Used grinding water drops into a drawer tank, and a pump sucks it out again. Silicon chips and pieces of broken wafer fall in with it. Your part keeps them away from the pump while the water passes.

The tank is 1,264 mm wide, 274 mm from front to back and 223 mm high inside; its floor meets the end walls with a 2 mm inside radius. Measure from the middle of the width, from the front wall's inner face and from the floor. Water enters from above at x ±420, y 46, at 12 l/min in all. The suction pipe's mouth is at x 150, y 266, 18 mm above the floor. An overflow pipe of 40 mm diameter stands at x −300, y 211, and its rim is 163 mm high.

The tank is drawn forward and cleared of sludge every week. Quantity: 24 a year.

Chips sink, so a low weir is enough: they stay in front of it and the water runs over. The part is a flat strip of 2 mm stainless 304, which the water does not rust, laser-cut and welded into the tank.

It spans the full 1,264 mm, since a gap at either end would let chips round it. Its corners have a 3 mm radius to clear the tank's 2 mm bends.

At 68 mm high and 146 mm behind the front wall, it holds back 1,264 × 146 × 68 mm = 12.5 litres. At 12 l/min the water spends about a minute there. The top stays 95 mm under the overflow's rim, so the weir never hinders the overflow. Behind it, 126 mm remain for the suction and overflow pipes.

With the front full and the back pumped empty, the water pushes with 333 Pa × 1.264 m × 0.068 m = 29 N, little for a strip held along its foot and both ends.

The part in CadQuery (millimetres):

```python
"""Tank baffle. Keeps chips and broken wafers, which fall in with the water, away from the pump.

The origin lies in the middle of the tank's width, 4 mm in front of the front wall's inner face and 177 mm below the floor.
WEIR_H counts from the underside of the tank's 2 mm floor, so the strip itself is 68 mm high"""

import cadquery as cq

SHEET = 2
TANK_X = 634
TANK_Z = (175, 400)
WEIR_H = 70
BAFFLE_Y = 150

width = 2 * (TANK_X - SHEET)
low, high = TANK_Z[0] + SHEET, TANK_Z[0] + WEIR_H

result = (
    cq.Workplane("XY")
    .box(width, SHEET, high - low, centered=(True, False, False))
    .edges("|Y")
    .fillet(3)
    .translate((0, BAFFLE_Y, low))
)
```
